A drone's powder lance is a telescope of carbon tubes. This part ends the outermost one and carries the lock for the next. The outer tube is 24 mm outside, 22 mm inside. Guides of 21.8 mm on the sliding tube run up to the front end, and must come right out there for cleaning once the lock is off.

The lock is a hand-turned nut, threaded M26 × 1 for 11.5 mm from its rear. It closes a slit ring against this part's front face, and must be free to run on to a shoulder 11 mm behind that face; with the ring closed on the tube it stands 1.5 mm short of it. The nut is 29 mm outside.

Gas at 12 bar pushes the sliding tube forward; the nut passes 456 N on to this part, and from here it goes into the outer tube. Powder and rain get everywhere. One per lance, 150 a year.

The force has to pass from a thread into a carbon tube that should not be drilled, so I bond the collar over the tube's end. The seat is 24.1 mm in bore and 25 mm deep. With 456 N on 1,885 mm² the bond sees 0.24 MPa.

Ahead of the seat the bore is 22 mm, like the tube, so guides run through without a step and come out at the front.

The nose has 9 mm of M26 × 1 thread, then a 2 mm relief 24.4 mm across, which lets the nut reach the shoulder. That relief is the thinnest section, with a 1.2 mm wall: 456 N on 87 mm² is 5 MPa. Behind it the body is 28 mm outside; the whole part is 42 mm long.

It is turned from 6061-T6 from both ends, and anodised all over. The thread is coated too, as bare aluminium would corrode in wet powder and bind the nut; for a 10 µm coat it is cut 0.02 mm small on the pitch diameter.

The part in CadQuery (millimetres):

```python
"""Outer collar; z = 0 is its rear end, and the nose points to +z."""

import cadquery as cq

TUBE_PLAY = 0.1
LANCE_DS = (24, 20, 16)
LANCE_WALL = 1
LANCE_ENDS = (1478, 1527, 1581)
COLLARS = ((1453, 1495), (1507, 1544), (1556, 1596))
COLLAR_DS = ((28, 29), (27, 25), (24, 19))
LOCK_THREADS = (26, 22)
LOCK_NOSE = 11
LANCE_BORES = [d - 2 * LANCE_WALL for d in LANCE_DS]


def turned(points):
    """Revolves corners (diameter, z) about z."""
    return (
        cq.Workplane("XZ")
        .polyline([(d / 2, z) for d, z in points])
        .close()
        .revolve(360, (0, 0, 0), (0, 1, 0))
    )


k = 0

(start, end), (back, front), seat = COLLARS[k], COLLAR_DS[k], LANCE_DS[k] + TUBE_PLAY
length, lap = end - start, LANCE_ENDS[k] - start
bore, m, shoulder = LANCE_BORES[k], LOCK_THREADS[k], length - LOCK_NOSE
nose = [
    (min(back, front), shoulder),
    (m - 1.6, shoulder),
    (m - 1.6, shoulder + 2),
    (m, shoulder + 2),
    (m, length - 0.5),
    (m - 1, length),
]
inside = [(bore + 0.8, length), (bore, length - 1), (bore, lap)]
collar = turned([(seat + 0.6, 0), (back, 0)] + nose + inside + [(seat, lap), (seat, 0.3)])

result = collar
```
